When a gantry carriage overruns its track, this piece under the carriage plate must hit the shock absorber fixed on the beam. The plate's underside runs 80 mm above the beam's top; the absorber lies along the travel with its axis 42 mm above the beam, has a head 35 mm across, and pushes back with up to 18 kN. The striking face belongs 330 mm from the carriage's middle, and on its way the piece passes over switch flags 20 mm high. Two per machine make 48 a year.

This is a lug in bending, hit 38 mm below the plate that carries it. A piece of 60 mm square S235 bar, sawn to 55 mm and welded to the plate, needs no other work.

The length comes from the flags. At 55 mm the lower end runs 25 mm above the beam and clears them by 5 mm. It still covers the absorber's head but for 0.5 mm at the bottom, and the 60 mm width leaves 12.5 mm each side for error in welding.

The blow gives 18 kN × 38 mm = 684 N·m at the weld. On a section modulus of 36,000 mm³ that is 19 MPa, well within what mild steel carries. The striker is painted with the carriage.

The part in CadQuery (millimetres):

```python
"""Striker."""

import cadquery as cq

STRIKER = (60, 60, 55)

result = cq.Workplane("XY").box(*STRIKER, centered=(True, True, False))
```
